This part closes the rear end of a warehouse robot and comes off for service. Datum: the upright mounting face at the rear, the floor and the middle plane.

- Mounting face: four M4 threads, 116 mm to each side, 78 and 262 mm high. The steel band at its foot is 460 mm wide with R75 corners.
- Side covers end 97.5 mm ahead of the face; they are 480 mm apart outside and 309 mm high.
- Deck: 458 mm wide, R60 corners, rear edge 29 mm ahead of the face, top at 310 mm.
- A charging block, 152 x 70 mm, centred 123 mm high, must stay free.
- Controls on a plate that stays behind reach from 99.5 mm on one side of the middle to 98 mm on the other, 179 to 263 mm high.
- It may stand 10 mm behind the face and must end 40 mm or more above the floor.
- Knocks from trolleys; 150 a year.

One shell has to wrap the rear, both corners and the rim round the deck. At 150 a year an injection mould of this size doesn't pay, so I vacuum form ABS to a 3 mm wall, rout the openings and paint it. The draw is 100 mm deep and doubles the sheet's area, from about 1260 to 2510 cm² with the underside that is cut away. So it takes a 6 mm sheet, and a plug to spread it evenly; a 3 mm sheet would leave 1.5 mm on average.

Forming sets the shape. Sides and top have 2 degrees of draft toward the rear, the corners are R80 and the upper edge R6. The inside of the rear wall lies on the mounting face, so the outside stands just 3 mm behind it.

The cover ends 1 mm from the side covers and 1 mm from the deck. Its four holes are 5.5 mm for M4 screws, which gives 0.75 mm each way to even out those seams. The block's window is 154 x 72 mm. The controls' window is 200 x 98 mm; at its tightest it clears a button by 0.5 mm, so the cover must be centred with care. No lead is fixed to it, so four screws free it. The skirt ends 47 mm above the floor.

The part in CadQuery (millimetres):

```python
"""Tail cover.

x points to the robot's front, y to the left, z up. The origin is on the floor in the middle plane, 397 mm ahead of the mounting face,
which lies at x = -397.
"""

import math
import cadquery as cq

TAIL_X = -400
HALF_WIDTH = 240
SEAM_REAR, SEAM_FRONT, SEAM_GAP = -300, 180, 1
DECK_Z, DECK_T, MAT_T, DECK_HALF, DECK_R = 304, 5, 1, 229, 60
DECK_REAR = -368
DECK_TOP = DECK_Z + DECK_T + MAT_T
WALL = 3
COVER_HOLE = 5.5  # for M4, with room to set the seams
COVER_TOP = DECK_Z + DECK_T
TAIL_R, TAIL_DRAFT, TAIL_EDGE, TAIL_SKIRT = 80, 2, 6, 47
TAIL_SCREWS_Z = (78, 262)
PANEL_WINDOW = (200, 98)
PANEL_Z = 221
DOCK_Z = 123
DOCK_SIZE = (152, 70)
DOCK_R = 8
LIP_Y = 116


def tan(degrees):
    return math.tan(math.radians(degrees))


def grid(xs, ys):
    return [(x, y) for x in xs for y in ys]


def end_view(x):
    """A workplane with sketch coordinates (y, z); it faces +x."""
    return cq.Workplane("YZ").workplane(offset=x)


def window(size, r, z):
    """A cutter with rounded corners for an opening in the rear wall."""
    return end_view(TAIL_X).center(0, z).rect(*size).extrude(WALL).edges("|X").fillet(r)


def tail_body(inset, front=SEAM_REAR - SEAM_GAP / 2, bottom=TAIL_SKIRT):
    """The tail as a solid; its sides and top have draft toward the rear"""
    def fall(x):
        return inset + (SEAM_REAR - x) * tan(TAIL_DRAFT)
    rear = TAIL_X + inset
    half_front, half_rear = HALF_WIDTH - fall(front), HALF_WIDTH - fall(rear)
    x0, x1 = rear - 10, front + 10
    below_top = (
        cq.Workplane("XZ")
        .polyline([(x0, 0), (x1, 0), (x1, COVER_TOP - fall(x1)), (x0, COVER_TOP - fall(x0))])
        .close()
        .extrude(HALF_WIDTH + 10, both=True)
    )
    return (
        cq.Workplane("XY", origin=(0, 0, bottom))
        .polyline([(front, half_front), (rear, half_rear), (rear, -half_rear), (front, -half_front)])
        .close()
        .extrude(DECK_TOP)
        .edges("|Z and <X")
        .fillet(TAIL_R - inset)
        .intersect(below_top)
        .faces(">Z")
        .edges("not >X")
        .fillet(TAIL_EDGE - inset)
    )


TAIL_SCREWS = grid((LIP_Y, -LIP_Y), TAIL_SCREWS_Z)
DOCK_WINDOW = (DOCK_SIZE[0] + 2, DOCK_SIZE[1] + 2)

deck = (
    cq.Workplane("XY", origin=(DECK_REAR - SEAM_GAP, 0, DECK_Z - 10))
    .box(SEAM_FRONT - DECK_REAR + SEAM_GAP, 2 * (DECK_HALF + SEAM_GAP), 20, centered=(False, True, False))
    .edges("|Z and <X")
    .fillet(DECK_R + SEAM_GAP)
)

cover = (
    tail_body(0)
    .cut(tail_body(WALL, SEAM_REAR + 10, TAIL_SKIRT - 10))
    .cut(deck)
    .cut(window(DOCK_WINDOW, DOCK_R + 1, DOCK_Z))
    .cut(window(PANEL_WINDOW, DOCK_R, PANEL_Z))
    .cut(end_view(TAIL_X).pushPoints(TAIL_SCREWS).circle(COVER_HOLE / 2).extrude(WALL))
)

result = cover
```
